- Turns with a robot's first axis and pushes a stop pin at the end of travel, from either side.
- Datum: the axis, and the flat underside of the reducer case that carries the dog. x runs along the dog's middle.
- The case offers two M16 screws at radius 200, 22.5° to each side of x.
- The pin is Ø40 and ends 0.25 mm below the case face. It slides on a straight line 245 mm from the axis: 50 mm freely each way, then up to 42 mm more while a buffer folds.
- Force on the pin: 50 kN during that fold, with contact up to 258 mm from the axis.
- Room: 16 mm below the case face within radius 170.
- Used rarely, but must survive each overrun.
- 300 a year.

50 kN has to pass through a flat piece that fits in 16 mm. I cut it from 10 mm plate, which overlaps the pin's end by almost its full thickness.

The root is 188 mm wide to reach both screws. It narrows to a 50 mm tongue that ends 270 mm from the axis, past the furthest contact. The tongue begins at 224 mm, so the lever is 34 mm: 50 kN × 34 mm over 10 × 50² / 6 mm³ gives 408 MPa. Mild steel yields at 235 MPa. Wear steel of 450 HB yields at about 1,200 MPa, and its hard edge resists denting by the pin.

Each screw takes about 35 kN sideways, so the holes are 16.5 mm, closer than usual for M16. The shape is symmetric, so both directions meet the same edge. Laser cutting makes outline and holes in one step.

The model, in build123d:

```python
"""Stop dog, drawn upside down: z = 0 is the case face, and z points down from it along the robot's first axis."""

import math
from collections import namedtuple
from build123d import *

LEAD_IN = 0.8
PITCH = {3: 0.5, 4: 0.7, 5: 0.8, 6: 1, 8: 1.25, 10: 1.5, 12: 1.75, 16: 2, 20: 2.5, 25: 1.5, 40: 1.5}  # M25 and M40 are cable glands
CLEAR = {3: 3.4, 4: 4.5, 5: 5.5, 6: 6.6, 8: 9, 10: 11, 12: 13.5, 16: 17.5, 20: 22}
UP = (Align.CENTER, Align.CENTER, Align.MIN)


def polar(r, angle, centre=(0, 0)):
    return (centre[0] + r * math.cos(math.radians(angle)), centre[1] + r * math.sin(math.radians(angle)))


def ring(pcd, count, centre=(0, 0)):
    """A bolt circle that straddles its axes."""
    return [polar(pcd / 2, 360 * (k + 0.5) / count, centre) for k in range(count)]


def groups(pcd, count, step):
    """Bolts in three groups, one over each post of a reducer's carrier."""
    return [polar(pcd / 2, 120 * g + step * (k - (count - 1) / 2)) for g in range(3) for k in range(count)]


def both(size):
    return (-size, size)


Reducer = namedtuple("Reducer", "name ratio od flange pilot case out_d out_z spigot bore sun screw holes out_holes kg")
R1 = Reducer("hollow cycloidal reducer, size 320, 35.6:1, 3136 N m", 35.6, 436, (0, 102), 366, (-30, 102), 330, 118, 140, 106, 130, 16, ring(400, 8), {12: groups(280, 6, 14.5)},
             (46, 52, 1.7, 5.6, 1.7, 12))
DOG_T, DOG_HALF = 10, [(168, 94), (198, 94), (224, 25), (270, 25)]
DOG_SCREWS = [polar(math.hypot(*R1.holes[0]), a) for a in both(180 / len(R1.holes))]


def turned(profile, at=Pos(), mode=Mode.ADD):
    """Revolves a profile of (radius, z) about the z of a place."""
    plane = Plane(at * Plane.XZ.location)
    with BuildSketch(plane) as half:
        Polygon(*profile, align=None)
    revolve(half.sketch.faces(), Axis(plane.origin, plane.y_dir), mode=mode)


def sleeve(bore, outside, z0, z1, at=Pos(), mode=Mode.ADD):
    turned([(bore / 2, z0), (outside / 2, z0), (outside / 2, z1), (bore / 2, z1)], at, mode)


TROUGH_R = 11


def machine(cuts):
    for cut in cuts:
        with BuildPart(mode=Mode.PRIVATE) as tool:
            if cut.kind == "face":
                Box(*cut.size, cut.depth, align=UP)
            elif cut.kind in ("spot", "sink"):
                Cylinder(cut.size / 2, cut.depth, align=UP)
            elif cut.kind == "slot":
                with BuildSketch():
                    SlotCenterToCenter(*cut.size)
                extrude(amount=-cut.depth)
            elif cut.kind == "trough":
                with BuildSketch():
                    RectangleRounded(*cut.size, TROUGH_R)
                extrude(amount=-cut.depth)
            elif cut.kind == "back face":
                sleeve(cut.cored, cut.size, 0, cut.depth)
            elif cut.kind == "seat":
                r = cut.size / 2
                turned([(0, 0), (r + LEAD_IN, 0), (r, -LEAD_IN), (r, -cut.depth), (0, -cut.depth)])
            else:
                r, (core, end) = cut.size / 2, drilled(cut)
                step = [(r, -cut.depth), (core / 2, -cut.depth)] if core < cut.size else []
                if cut.kind == "countersink":
                    r = sunk_head(cut.size)[0] / 2
                    step = [(core / 2, core / 2 - r)]
                turned([(0, 0), (r, 0), *step, (core / 2, -end), (0, -end - 0.3 * core)])
        add([at * tool.part for at in cut.places], mode=Mode.SUBTRACT)


def drilled(cut):
    """Diameter and depth of the drill that makes a hole, or that goes before its tap or reamer."""
    if cut.kind == "tap":
        return cut.size - PITCH[cut.size], cut.depth + 3 * PITCH[cut.size]
    if cut.kind == "countersink":
        return CLEAR[cut.size], cut.depth
    return (cut.size - (0.25 if cut.size > 13 else 0.15), cut.depth + 2) if cut.kind == "ream" else (cut.size, cut.depth)


def pierce(points, d):
    with Locations(*points):
        Circle(d / 2, mode=Mode.SUBTRACT)


def stop_dog_blank():
    with BuildSketch() as blank:
        Polygon(*[(x, -y) for x, y in DOG_HALF], *DOG_HALF[::-1], align=None)
        fillet(blank.vertices(), 6)
        pierce(DOG_SCREWS, R1.screw + 0.5)
    return blank.sketch


def sunk_head(m):
    """Diameter and height of an ISO 10642 head."""
    return 2.24 * m, 0.62 * m


outline = stop_dog_blank()
thickness = DOG_T
cuts = ()

with BuildPart() as plate:
    extrude(outline, thickness, dir=(0, 0, 1))
    machine(cuts)

result = plate.part
```
